A stainless water pipe, 88.9 mm outside and 3 mm thick, lies level across the inside of a vehicle's front wall. It needs outlets low on its front side for a drain cock, a relief valve and two spray nozzles, all with a G½ female thread 13 mm deep and a 27 mm hexagon. Measured forward from the pipe's axis, the wall lies from 50 to 53 mm, with 25.3 mm holes centred 32 mm below that axis. The fittings must sit clear of the wall outside. Water stands at 8 bar, with surges to 16, and a boot may knock a fitting with 300 N, 40 mm beyond the outlet's end. Eighty outlets are made a year.

Each outlet is a short length of 21.3 × 2.6 mm pipe in 304, welded to the main pipe and passing through the wall with 2 mm to spare all round. It ends 70 mm from the main axis. A fitting screwed on by 13 mm then starts at 57 mm, 4 mm clear of the wall.

Because it meets the main pipe so low, a full saddle would run out to a thin, sharp toe. The cope therefore stops at 18 mm and leaves a blunt toe, which the weld fills.

The end is turned to 20.96 mm over 20 mm and threaded G½ for 16 mm. That leaves about 1.3 mm of wall under the thread: 10 MPa at 16 bar, and some 60 MPa when a fitting is kicked.

The model, in build123d:

```python
"""Manifold nipple. Z runs forward along its middle, from straight below the main pipe's axis; X points up, and that axis lies along Y at X = 32."""

from build123d import *

PIPE_Z = 590
MAIN = (88.9, 3)
CROSS_X = 392
DRAIN = (21.3, 2.6)
G12 = 20.96
TAP_Z = 558
TAP_END = 462


def stepped(start, outside, inside=(), edge=0.5):
    """Half section of a round piece along Z. Steps are (diameter, up to z), or (diameter, up to z, diameter there) for a cone. Square edges are chamfered."""
    def flank(steps):
        ends = [start, *(step[1] for step in steps)]
        return [p for z, (d, to, *last) in zip(ends, steps) for p in (Vector(d / 2, z), Vector((last[0] if last else d) / 2, to))]

    rim = flank(outside) + flank(inside or [(0, outside[-1][1])])[::-1]
    rim = [p for p, q in zip(rim, rim[1:] + rim[:1]) if (p - q).length > 1e-6]
    corners = []
    for a, p, b in zip(rim[-1:] + rim, rim, rim[1:] + rim[:1]):
        into, out = p - a, b - p
        sharp = edge and p.X > 0 and into.normalized().cross(out.normalized()).Z > 0.99 and min(into.length, out.length) > 2.4 * edge
        corners += [p - into.normalized() * edge, p + out.normalized() * edge] if sharp else [p]
    with BuildSketch(Plane.XZ) as section:
        Polygon(*[(p.X, p.Y) for p in corners], align=None)
    return section.sketch


def bore_of(size):
    return size[0] - 2 * size[1]


TAP_PIPE = (DRAIN, 18, TAP_END - CROSS_X, (MAIN[0], PIPE_Z - TAP_Z))  # its saddle ends in a blunt toe, which the weld fills


def coped_nipple(size, start, end, run, thread_d, thread_l):
    with BuildPart() as nipple:
        revolve(stepped(start, [(size[0], end - thread_l), (thread_d, end)], [(bore_of(size), end)]), Axis.Z)
        with Locations((run[1], 0, 0)):
            Cylinder(run[0] / 2, run[0], rotation=(90, 0, 0), mode=Mode.SUBTRACT)
    return nipple.part


result = coped_nipple(*TAP_PIPE, G12, 20)
```
